We need the rocking piece between the handle and the springs of an 800 A or 1200 A breaker. Measure from its pivot with the piece upright: x toward the load end, z toward the operator, y from the middle.

- Pivot: fixed 10 mm trunnions on a frame 46.3 mm wide, reaching y 26 each side.
- Handle: its saddle, 24.1 mm wide, rests at z 55.5.
- Two springs of 2.8 mm wire, 15.3 mm across, hook on at y ±12.4 and pull toward the pivot with up to 310 N each.
- Reset pin: 6 mm, at x -39, z 23.9.

It swings 16.5° each way between stops at its top; off is 14° toward the load end. If a contact is welded, it must be blocked at 11° by cams at x 21.2, z -29.4, y 23.4 to 27.3. At 16° it must press down two tails whose tops lie at z 4.5, from x 30.2 onward, y 23.8 to 29.4.

The chamber is 60 mm wide. Plan for 8,000 a year.

Two springs, a handle, a reset pin and two interlocks all meet here. One U folded from 3.04 mm S355 sheet joins them, trimmed and bent in a progressive die.

The springs bend the bridge with 310 × (25 - 12.4) = 3,900 N mm. Across the hook holes 16.8 mm of its 24 mm width remains, so the stress is about 150 MPa, well under the steel's 355 MPa.

The legs end in open forks. They drop over the trunnions from the front, and the springs' pull keeps them there, so no pivot pin is needed. The legs stand 46.9 mm apart, 0.3 mm clear of the frame on each side.

A toe on each leg meets its cam at 11°, so the handle cannot reach its off position at 14° while a contact is welded. Higher up, a nose on each leg presses its tail at 16°. An arm toward the line end carries the reset pin, in holes reamed through both legs.

CAD program (FreeCAD, mm):

```python
"""Large handle yoke. Carries the handle and the pin that resets the cradle. The main springs hook into its bridge and draw its forks onto the trunnions.
Past the point at which the toggle breaks, its toes meet the crossbar's cams, so that the handle cannot reach off while a contact is welded shut.
Past off, its noses press on the tails of an electronic breaker's trip bar, whose bail pushes the plunger back onto its magnet;
half a degree later, when play and the bail's spring are taken up, the frame's horns take the hand's force."""

import math

import FreeCAD as App
import Part
from FreeCAD import Vector

SIDES = (-1, 1)
# Down to the cams, lengths are in units of k, 1.5 mm, and points are (x, z) with z from the crossbar's axis.
# The piece itself is drawn in mm from its pivot.
CROSSBAR = (4, 0)
HANDLE_PIVOT = (0, 15)
TRIP_BAR = (25, 18)
RESET_RADIUS = 30.5
BRIDGE = 35
BRIDGE_HALF = 8
LEVER_T = 3.5
RECOCK_NOSE = (18.6, 21.6, 3.5)
RESET_ANGLE = -58.5
TOE_LEAN = -20
BLOCKED = 11
RECOCKED = 16
THROW = 16.5
CAM_REACH, CAM_ANGLE, CAM_NOSE = 9.5, 125, 2.5  # the crossbar's opening cams
PLAY = 0.1
TIGHT = 0.02
YOKE_GAP = 0.3


def polar(origin, length, angle):
    """The point at this distance from origin, leaning from upright toward the load end."""
    return origin[0] + length * math.sin(math.radians(angle)), origin[1] + length * math.cos(math.radians(angle))


def lean(origin, point):
    return math.degrees(math.atan2(point[0] - origin[0], point[1] - origin[1]))


def swung(point, origin, angle):
    return polar(origin, math.dist(origin, point), lean(origin, point) + angle)


TOE = polar(polar(CROSSBAR, CAM_REACH, CAM_ANGLE), CAM_NOSE, 90 + TOE_LEAN)  # where the yoke meets the cam of a welded contact

k = 1.5
sheet, yoke_t, pin, cheek = 2.66, 3.04, 6, 20.5
trunnion = 10
main_spring, spring_y = (15.3, 2.8), 12.4


def scaled(origin, *points):
    return [((x - origin[0]) * k, (z - origin[1]) * k) for x, z in points]


def prism(points, half, bulge=None):
    """A prism along Y on an outline of (x, z) points, whose closing side is an arc through bulge, if given."""
    corners = [Vector(x, -half, z) for x, z in points]
    edges = [Part.LineSegment(a, b).toShape() for a, b in zip(corners, corners[1:])]
    if bulge:
        edges.append(Part.Arc(corners[-1], Vector(bulge[0], -half, bulge[1]), corners[0]).toShape())
    else:
        edges.append(Part.LineSegment(corners[-1], corners[0]).toShape())
    return Part.Face(Part.Wire(edges)).extrude(Vector(0, 2 * half, 0))


def arch(half, height, radius):
    """A block along X whose two upper long edges are rounded."""
    foot, reach = -30 * k, 32 * k
    block = Part.makeBox(2 * reach, 2 * half, height - foot, Vector(-reach, -half, foot))
    upper = [e for e in block.Edges if e.CenterOfMass.z > height - 0.01 and abs(e.CenterOfMass.x) < 0.01]
    return block.makeFillet(radius, upper)


t, fork = yoke_t, (trunnion + PLAY) / 2
root, tip = (polar(TOE, along, TOE_LEAN) for along in (11, -1.5))
toe = [swung(p, HANDLE_PIVOT, -BLOCKED) for p in (root, tip, polar(tip, 3.5, 90 + TOE_LEAN), (17, 9))]
(start, end, high), level = RECOCK_NOSE, TRIP_BAR[1]
nose = [swung(p, HANDLE_PIVOT, -RECOCKED) for p in ((start, level - LEVER_T), (start, level), (end, level), (end, level + high))]
leg = [(BRIDGE_HALF, 30), (BRIDGE_HALF, 55), (-BRIDGE_HALF, 55), (-BRIDGE_HALF, toe[0][1])]
side, top, reset = cheek + sheet + YOKE_GAP + t / 2, BRIDGE * k + t / 2, polar((0, 0), RESET_RADIUS * k, RESET_ANGLE)
jaw = polar((0, 0), fork, 90 - THROW - 1)
mouth = [jaw, polar(jaw, -10 * k, -THROW - 1)]

# the bent strip
section = arch(side + t / 2, top + t / 2, 2 * t).cut(arch(side - t / 2, top - t / 2, t))

# its profile from the side: legs with toes and noses, the reset pin's arms and the forks
eye = (pin + 4.4 * k) / 2
arm = [
    polar(reset, eye, RESET_ANGLE + 90),
    polar((0, 0), eye, RESET_ANGLE + 90),
    polar((0, 0), eye, RESET_ANGLE - 90),
    polar(reset, eye, RESET_ANGLE - 90),
]
profile = prism(scaled(HANDLE_PIVOT, *toe, *nose, *leg), side + t)
profile = profile.fuse(prism(arm, side + t, polar(reset, eye, RESET_ANGLE)))
profile = profile.cut(prism(mouth + [(-x, z) for x, z in mouth[::-1]], side + t, (0, fork))).removeSplitter()

# round every corner, but not where the arcs of the forks and arms run smoothly into their sides
corners = []
for edge in profile.Edges:
    x, z = edge.CenterOfMass.x, edge.CenterOfMass.z
    if edge.BoundBox.YLength > side and math.hypot(x, z) > fork + 0.1 and math.dist((x, z), reset) > eye + 0.1:
        corners.append(edge)
profile = profile.makeFillet(k, corners)

yoke = section.common(profile)

# the reset pin's holes
yoke = yoke.cut(Part.makeCylinder((pin - TIGHT) / 2, 3 * side, Vector(reset[0], -1.5 * side, reset[1]), Vector(0, 1, 0)))

# where the main springs' hooks pass through the yoke's bridge
coil, wire = main_spring
hook_hole = round(wire + 0.8, 1)
for sx in SIDES:
    for sy in SIDES:
        place = Vector(sx * (coil / 2 - 0.7 * wire), sy * spring_y, top - t)
        yoke = yoke.cut(Part.makeCylinder(hook_hole / 2, 2 * t, place))

result = yoke.removeSplitter()
Part.show(result)
```
